We need a seat for each rear castor of an indoor load carrier, 600 a year. It fills the height between the frame's main plate, a flat steel plate with its underside 134 mm above the floor, and the castor's top plate, which must sit at 100 mm. It becomes a permanent part of the frame.

The castor's plate is 80 mm long and 70 wide. Its four M6 screws stand 64 mm apart lengthways and 54 across, centred on the swivel axis. They come from below, through 3 mm of castor plate, and nobody can reach a nut from above.

Worst load: 2.5 kN upward, when one castor carries the whole tail and the carrier brakes going astern. The wheels touch the floor 28 mm off the swivel axis, in any direction. Dry hall.

The piece bridges 34 mm of height and must take screws from below only. A channel does both: its web is the seat and its two flanges reach up to the main plate, where they are welded. I cut it from 6 mm S235 and bend it twice, 104 mm wide outside and 84 long, so the whole castor plate bears on the web.

The four M6 holes are tapped through the web, which gives 6 mm of thread and needs no nuts. They are made after bending, so their pattern doesn't depend on the bends.

With the wheel swung sideways, the load acts 28 mm off the middle of a span of 98 mm between the flanges. The moment is 2.5 kN x 77 x 21 / 98 = 41 N m. Two screw holes lie there, so the web's section is 72 x 6² / 6 = 432 mm³ and the stress 95 MPa, against a yield of 235.

With the wheel lengthways the moment is greater, since the load then acts at the middle of the span: 2.5 kN x 98 / 4 = 61 N m. Over the whole web, 84 x 6² / 6 = 504 mm³, that is 122 MPa. But the load stands only 14 mm from the web's end, so I also check the 28 mm strip centred on it, as if it were alone. The flanges are one piece with the web and 31 mm high to its middle. Even with their welds reckoned as hinges, they take 3 x 2.5 kN x 98 / (8 x (3 + 2 x 31 / 98)) = 25 N m at the bends. That leaves 36 N m on 28 x 6² / 6 = 168 mm³, or 214 MPa, still under the yield.

CAD program (CadQuery, mm):

```python
"""Seat for a rear castor. z = 0 is its underside, 100 mm above the floor; x runs lengthways."""

import cadquery as cq

ON_BASE = (True, True, False)
PLATE_Z = 134
CASTOR_H = 100
CASTOR_BOLTS = (64, 54)
STOOL_T, STOOL_W, STOOL_L = 6, 104, 84

inside = (
    cq.Workplane("XY", origin=(0, 0, STOOL_T))
    .box(STOOL_L, STOOL_W - 2 * STOOL_T, PLATE_Z - CASTOR_H, centered=ON_BASE)
    .edges("|X and <Z")
    .fillet(STOOL_T)
)

stool = (
    cq.Workplane("XY")
    .box(STOOL_L, STOOL_W, PLATE_Z - CASTOR_H, centered=ON_BASE)
    .edges("|X and <Z")
    .fillet(2 * STOOL_T)
    .cut(inside)
)

bolt_holes = cq.Workplane("XY").rarray(*CASTOR_BOLTS, 2, 2).circle(6 / 2).extrude(STOOL_T)

result = stool.cut(bolt_holes)
```
